Each of a toy's two small motors drives its gear train through a worm. Distances are from the motor's face, along its shaft.
- Motor: shaft 1.5 mm across, knurled, ending at 8 mm; a boss 5 mm across reaches 1.3 mm. It runs at 9,000 rpm with 1 mN m, and stalls at 4 mN m.
- Wheel: 28 straight teeth of module 0.5 and 20°, 2.4 mm wide. Its axis crosses 15.8 mm from the face, 9.5 mm from the motor's axis. It turns once in 28 motor turns, and pushes along the worm with up to 6 N.
- A crankshaft 3.9 mm across, parallel to the wheel's axis and on the same side of the motor's axis, crosses 4.5 mm from the face, 4.2 mm from the motor's axis.
- A fork in the gearbox, 2.9 mm wide, stands from 20.3 to 21.9 mm. It can catch the worm if this bends away, but should not touch it in normal running.
- Greased, in a closed case; 200,000 a year.

The wheel lies beyond the end of the shaft, so the worm has to carry its thread out in front of the motor. A hub 3.8 mm across starts at 1.7 mm, clear of the boss, and grips about 6 mm of shaft in a 1.44 mm bore. It passes the crankshaft with 0.35 mm to spare, so it can't be made much thicker. A neck leads on to five turns of thread, centred on the wheel.

A ratio of 28 on 28 teeth means one start. The 9.5 mm distance less the wheel's 7 mm leaves a pitch diameter of 5 mm. The wheel's teeth run straight while the thread leans 5.7°, so I take 0.2 mm off the thread's thickness to give them room.

Stalled, the wheel pushes the free end aside. A 2.4 mm tail runs through the fork with 0.25 mm to spare on each side, and is caught before the thread can jump a tooth.

Acetal slides well and moulds accurately. The mould splits along the axis, and a slide cores the bore.

The model, in CadQuery:

```python
"""Worm."""

from math import cos, pi, radians, sin, sqrt, tan
import cadquery as cq

MODULE = 0.5
WORM_BACKLASH = 0.2
WORM_WHEEL_TEETH = 28
PINION_TEETH = 10
WHEEL_TEETH = 40
WORM_PITCH_D = 5
WORM_TURNS = 5
WORM_HUB = 3.8
MOTOR_FACE = cq.Vector(18.5, 71.5)
MOTOR_SHAFT = 1.5
MOTOR_SHAFT_LENGTH = 8
MOTOR_BOSS_LENGTH = 1.3
WALK = cq.Vector(23, 75.7)
SUN_Y = MOTOR_FACE.y + (WORM_PITCH_D + MODULE * WORM_WHEEL_TEETH) / 2  # both worm wheels turn on one pin
WORM_TAIL = 3
WORM_TAIL_D = 2.4


def polar(radius, angle):
    return (radius * cos(radians(angle)), radius * sin(radians(angle)))


def post(d, z0, z1):
    """A round post along Z that is d across."""
    return cq.Workplane("XY", origin=(0, 0, z0)).circle(d / 2).extrude(z1 - z0)


def mesh_distance(teeth_a, teeth_b, module=MODULE):
    return module * (teeth_a + teeth_b) / 2


SUN_REACH = mesh_distance(PINION_TEETH, WHEEL_TEETH)
SUN = cq.Vector(WALK.x + sqrt(SUN_REACH**2 - (SUN_Y - WALK.y) ** 2), SUN_Y)
WORM_LENGTH = WORM_TURNS * pi * MODULE
WORM_START = SUN.x - WORM_LENGTH / 2 - MOTOR_FACE.x  # from the motor's face


def make_worm():
    """One start, right hand; a fork of the gearbox catches its tail before it can jump a tooth."""
    lead, pitch = pi * MODULE, WORM_PITCH_D / 2
    root, tip = pitch - 1.1 * MODULE, pitch + 0.9 * MODULE

    def half_angle(radius):
        return 360 * ((lead / 2 - WORM_BACKLASH) / 2 - (radius - pitch) * tan(radians(20))) / lead

    flanks = [[polar(r, way * half_angle(r)) for r in (root + (tip - root) * k / 6 for k in range(7))] for way in (-1, 1)]
    first, end = WORM_START, WORM_START + WORM_TURNS * lead
    turn = (
        cq.Workplane("XY")
        .moveTo(*flanks[0][0])
        .spline(flanks[0][1:], includeCurrent=True)
        .threePointArc((tip, 0), flanks[1][-1])
        .spline(flanks[1][-2::-1], includeCurrent=True)
        .threePointArc((-root, 0), flanks[0][0])
        .close()
        .twistExtrude(lead, 360)
    )
    worm = turn.translate((0, 0, first))
    for k in range(1, WORM_TURNS):
        worm = worm.union(turn.translate((0, 0, first + k * lead)))

    # the hub takes the motor's shaft, with a lead-in at its mouth
    bore = MOTOR_SHAFT - 0.06
    hub = (
        post(WORM_HUB, MOTOR_BOSS_LENGTH + 0.4, MOTOR_SHAFT_LENGTH + 1)
        .faces("<Z")
        .workplane()
        .cskHole(bore, bore + 0.6, 90, depth=MOTOR_SHAFT_LENGTH + 0.3 - (MOTOR_BOSS_LENGTH + 0.4))
    )
    neck = post(2 * root - 0.3, MOTOR_SHAFT_LENGTH + 1, first + 0.5)
    tail = post(WORM_TAIL_D, end - 1, end + WORM_TAIL)
    return worm.union(hub.union(neck)).union(tail)


result = make_worm()
```
